- 40 a year, for a hand-set tape guide.
- The rod passes a micrometer's movement on to two guide cheeks clamped to it, while a spring keeps it against the micrometer.
- Datum: the micrometer's flat 5 mm spindle tip at its normal setting; distances run away from it.
- The rod moves 2 mm forward and 4.5 mm back from there.
- A fixed bracket with an 8 mm bore begins at 50 mm. At least 5 mm of rod must stay in it.
- The bore is closed by a plug at 66 mm, which backs the spring.
- Spring: 5 mm outside diameter, 24 mm free, 12 coils of 0.5 mm wire. It needs at least 11 mm when shortest and pushes with about 7 N.
- Each cheek also has an 8 mm bore, and its own set screw bears on the rod.
- Skin oils and room air only.

The rod must slide freely in an 8 mm bore without rattling, so it is ground to 7.96 mm. Stainless 304 suits a piece that is handled and left bare.

It is 62 mm long. Fully back, its end is at 57.5 mm, so 7.5 mm remains in the bracket. Fully forward it reaches 64 mm, which is 2 mm short of the plug.

Those 2 mm are far too little for the spring, which needs 11 mm. So the spring sits inside the rod, in a pocket 5.5 mm in diameter and 10 mm deep. Its shortest length is then 12 mm. The pocket also keeps it straight, and 1.2 mm of wall remains round it.

The other end is a plain flat face for the micrometer's spindle. Both ends have 0.4 mm chamfers for entering the bores. The outside has no steps or flats, so both cheeks can be clamped anywhere along its solid part.

CAD program (CadQuery, mm):

```python
"""Push rod."""

import cadquery as cq

PUSH_D = 7.96
PUSH_POCKET_D = 5.5
PUSH_ROD_L = 62
PUSH_POCKET = 10

result = (
    cq.Workplane("XY")
    .circle(PUSH_D / 2)
    .extrude(PUSH_ROD_L)
    .faces("<Z or >Z")
    .edges()
    .chamfer(0.4)
    .faces(">Z")
    .workplane(origin=(0, 0, PUSH_ROD_L))
    .hole(PUSH_POCKET_D, PUSH_POCKET)
)
```
